Whenever someone picks up this small turning camera by its body, the foot hangs from the central bearing. The part wanted here keeps that bearing from dropping out of its plastic hub. Depths are measured down from the hub's lower face, radii from the axis.

- Bearing: outer ring 24 mm outside and 18.3 mm inside, flush with the hub's lower face; the inner ring stands still while hub and outer ring turn
- Hub: 28 mm across, with two bosses for 2 mm screws at radius 18.5 mm, opposite each other
- Fixed gear, 27 mm across, its top 1.1 mm down: no contact
- A pinion hub, 8 mm across, has its axis at radius 19.5 mm, 45° from one of the screws
- Load: 1.1 N, the weight of the foot
- Yearly need: 30,000

The load is small; the space is what counts. Only 1.1 mm lies between the hub and the gear, so I use galvanised steel strip 0.8 mm thick, which leaves 0.3 mm. A plastic plate that thin would bow between two screws and could rub on the gear.

It is a flat ring, pierced and blanked in one stroke. The hole of 22.6 mm lets it overlap the bearing's outer ring by 0.7 mm all round and stay well clear of the inner ring. The outside is 28 mm, like the hub, and passes the pinion's hub with 1.5 mm to spare.

Two ears, 6.2 mm wide, carry the screw holes of 2.3 mm. The screw heads hang lower than the gear's top, but at radius 18.5 mm they lie outside its teeth. Radii of 1.5 mm join the ears to the ring.

CAD program (CadQuery, mm):

```python
"""Bearing retainer."""

import cadquery as cq

CLEAR = 2.3
HUB_R = 14
HUB_LIP = 11.3
RETAINER_T = 0.8
RETAINER_R = 18.5
inner = 2 * HUB_LIP
outer = 2 * HUB_R
reach = RETAINER_R
t = RETAINER_T

ring = (
    cq.Workplane("XY")
    .circle(outer / 2)
    .extrude(t)
    .union(cq.Workplane("XY").slot2D(2 * reach + 6.2, 6.2).extrude(t))
    .edges("|Z")
    .edges(cq.selectors.BoxSelector((1 - reach, -HUB_R, -t), (reach - 1, HUB_R, 2 * t)))
    .fillet(1.5)
    .faces(">Z")
    .workplane(origin=(0, 0, t))
    .hole(inner)
    .faces(">Z")
    .workplane(origin=(0, 0, t))
    .pushPoints([(-reach, 0), (reach, 0)])
    .hole(CLEAR)
)

result = ring
```
